- Drives the hollow input shaft of a strain-wave reducer from a toothed belt. Three per robot, 600 a year.
- Belt: HTD 5M, 9 mm wide. This wheel has 48 teeth.
- Shaft end, taken as z = 0: 49.96 mm outside, 38 mm bore, six M3 threads on a 44 mm circle.
- A cable tube, 35 mm across, comes out through the shaft's bore and must stay free.
- The motor's pulley stops the belt from running off away from the reducer; nothing yet stops it on the reducer's side.
- A motor plate passes over the wheel at z = 14.2.
- On the other side the reducer's fixed cover, 72 mm across, ends at z = -3.
- Up to 11.5 N m and 3,750 rpm. Dry, closed room.

Most of this wheel is round, so it is turned from 6061; the belt grooves and screw holes are then milled. The light metal adds little inertia at 3,750 rpm.

A 50 mm socket, 2 mm deep, centres it on the shaft end. Six M3 screws hold it by friction: 6 × 3,000 N × 0.15 × 0.022 m = 59 N m, against 11.5. A key is not needed. The middle is only 7 mm thick and lies in a 60 mm recess, so the 3 mm screw heads stay below the outer face.

The toothed rim is 12 mm wide for the 9 mm belt and ends 2.2 mm short of the motor plate. It has one flange, 3 mm high, on the reducer's side, 1 mm clear of the reducer's cover. With the motor pulley's flange opposite, the belt is held both ways and still slips on from the open side. The grooves run the full 12 mm, right up to the flange: if they ended only 0.5 mm short of it, a belt that runs to that side would rub its teeth on the closed ends, and could ride up on them, before its edge met the flange. The tooth tips are rounded to 0.45 mm for the belt's root fillets. The 38 mm bore continues the shaft's, 1.5 mm clear of the tube.

The part in build123d (millimetres):

```python
"""Reducer pulley."""

from math import cos, hypot, pi, radians, sin, tan
from typing import NamedTuple
from build123d import *

PITCH = {2: 0.4, 2.5: 0.45, 3: 0.5, 4: 0.7, 5: 0.8, 6: 1.0, 8: 1.25, 10: 1.5, 12: 1.75}
CLEAR = {2: 2.4, 2.5: 2.9, 3: 3.4, 4: 4.5, 5: 5.5, 6: 6.6, 8: 9, 10: 11, 12: 13.5}
LEAD_IN = 0.5


class Cut(NamedTuple):
    """Equal round features under a face whose normal points out of the metal.
    kind: drill, sink (flat counterbore), ream, tap, seat (bored, with a lead-in), bore (plain) or back (faced from behind).
    mouth: the diameter of a drilled hole's countersink."""

    kind: str
    face: Plane
    spots: list
    d: float
    depth: float
    through: bool = False
    mouth: float = 0


def facing(way, x=0.0, y=0.0, z=0.0):
    """The plane through a point that looks along an axis."""
    normal = Vector(*((way[1] == a) * (1 if way[0] == "+" else -1) for a in "XYZ"))
    return Plane((x, y, z), x_dir=(0, 1, 0) if way[1] == "X" else (1, 0, 0), z_dir=normal)


def polar(r, angle):
    return r * cos(radians(angle)), r * sin(radians(angle))


def circle_of(count, d, start=None):
    """Points on a pitch circle, half a step off the x axis unless a start is given."""
    return [polar(d / 2, (180 / count if start is None else start) + k * 360 / count) for k in range(count)]


class Reducer(NamedTuple):
    """A greased strain-wave unit with its cross-roller bearing. z runs from the output face toward the input.
    A hollow unit's input shaft runs on two ball bearings. Behind a belt it has a lip seal outside each; behind gears it has none, and shares their grease."""

    size: int
    ratio: int
    grams: int
    case_d: float
    length: float
    flange: float
    case_pcd: float
    case_count: int
    case_screw: tuple
    out_d: float
    out_pcd: float
    out_screw: tuple
    out_wall: float  # what the driven link has under the screw heads
    out_bore: float
    dowel: tuple
    mouth: float  # where the pocket and its oil seal begin
    seal: float
    o_ring: float
    wall: float  # the floor of the pocket
    wall_bore: float
    hub_d: float  # the seat of the pulley or gear
    hub_bore: float
    shoulder: float
    hub_end: float
    bearing: tuple  # of the input shaft: bore, outside, width, inner ring
    lip_seal: tuple  # bore, outside, width
    tube: tuple  # cable tube: outside, bore, length
    out_count: int
    limits: tuple  # continuous, peak and emergency-stop N m at the output, rpm at the input
    tilt: int  # N m on the cross-roller bearing


SIZE_40 = Reducer(40, 100, 4400, 170, 36, 11, 158, 12, (6, 20), 140, 100, (6, 20), 12, 80, (5, 12), 8, 10, 138, 9, 96,
                  50, 38, 45.5, 48, (50, 65, 7, 55), (50, 58, 4), (35, 29, 70), 12, (260, 398, 700, 4000), 424)
SPIGOT = 2
HUB_SCREWS = circle_of(6, 44)
BELT_PITCH = 5
PITCH_LINE = 0.57
GROOVE_R, GROOVE_DEPTH, TOOTH_TIP_R = 1.6, 2.2, 0.45
INPUT_TEETH = 48
PULLEY_W = 12
PULLEY_RIM = 3
PULLEY_WEB = 7


def outline(points, plane=Plane.XY, radius=0):
    with BuildSketch(plane) as sketch:
        with BuildLine():
            Polyline(*points, close=True)
        make_face()
        if radius:
            fillet(sketch.vertices(), radius)
    return sketch.sketch


def turned(points, plane=Plane.XY, mode=Mode.ADD):
    """Revolves a half section of (radius, height) or (radius, height, corner radius) about the plane's normal."""
    with BuildSketch(Plane(plane.origin, x_dir=plane.x_dir, z_dir=-plane.y_dir)) as half:
        add(outline([p[:2] for p in points]))
        for r, z, corner in (p for p in points if len(p) == 3):
            fillet(half.vertices().sort_by_distance((r, z, 0))[0], corner)
    revolve(half.sketch, Axis(plane.origin, plane.z_dir), mode=mode)


def pilot_drill(cut):
    """The drill that goes before a tap or reamer, and how much deeper it goes in a blind hole."""
    return (round(cut.d - PITCH[cut.d] + 0.01, 1), 3.5 * PITCH[cut.d]) if cut.kind == "tap" else (cut.d - 0.2, 1)


def cutter(cut):
    """What one hole or seat takes away, under z = 0."""
    r, depth = cut.d / 2, cut.depth
    edge = LEAD_IN if cut.kind == "seat" else cut.mouth / 2 - r
    points = [(0, 0), (r + edge, 0), (r, -edge)] if edge > 0 else [(0, 0), (r, 0)]
    points.append((r, -depth))
    if cut.kind in ("tap", "ream") and not cut.through:
        d, more = pilot_drill(cut)
        points += [(d / 2, -depth), (d / 2, -depth - more)]
        depth += more
    if cut.kind in ("tap", "ream", "drill") and not cut.through:
        depth += points[-1][0] * tan(radians(20))
    with BuildPart() as tool:
        turned([*points, (0, -depth)])
    return tool.part.solid()


def machine(cuts):
    for cut in cuts:
        tool = cutter(cut)
        add([cut.face.location * Pos(x, y) * tool for x, y in cut.spots], clean=cut is cuts[-1], mode=Mode.SUBTRACT)


def pulley_r(teeth):
    return teeth * BELT_PITCH / (2 * pi) - PITCH_LINE


def belt_grooves(teeth):
    """All that lies round a pulley's teeth, whose tips are rounded for the belt's root fillets."""
    r = pulley_r(teeth)
    with BuildSketch() as wheel:
        Circle(r)
        with PolarLocations(r - GROOVE_DEPTH + GROOVE_R + 1, teeth):
            SlotCenterToCenter(2, 2 * GROOVE_R, mode=Mode.SUBTRACT)
        fillet([v for v in wheel.vertices() if hypot(v.X, v.Y) > r - 0.01], TOOTH_TIP_R)
    with BuildSketch() as sketch:
        Circle(r + 1)
        add(wheel.sketch, mode=Mode.SUBTRACT)
    return sketch.sketch


def input_pulley_section():
    bore, hub, r = SIZE_40.hub_bore / 2, SIZE_40.hub_d / 2, pulley_r(INPUT_TEETH)
    return [(bore, 0), (hub, 0), (hub, LEAD_IN - SPIGOT), (hub + LEAD_IN, -SPIGOT), (r + PULLEY_RIM, -SPIGOT), (r + PULLEY_RIM, 0), (r, 0), (r, PULLEY_W - LEAD_IN), (r - LEAD_IN, PULLEY_W),
            (hub + 5, PULLEY_W), (hub + 5, PULLEY_WEB), (bore, PULLEY_WEB)]


GROOVE_L = PULLEY_W  # right up to the flange, so that the belt's edge meets it and no tooth meets a closed end
INPUT_PULLEY_CUTS = [Cut("drill", facing("+Z", z=PULLEY_WEB), HUB_SCREWS, CLEAR[3], PULLEY_WEB, True)]

with BuildPart() as part:
    turned(input_pulley_section())
    extrude(Pos(0, 0, PULLEY_W) * belt_grooves(INPUT_TEETH), -GROOVE_L, mode=Mode.SUBTRACT)
    machine(INPUT_PULLEY_CUTS)

result = part.part
```
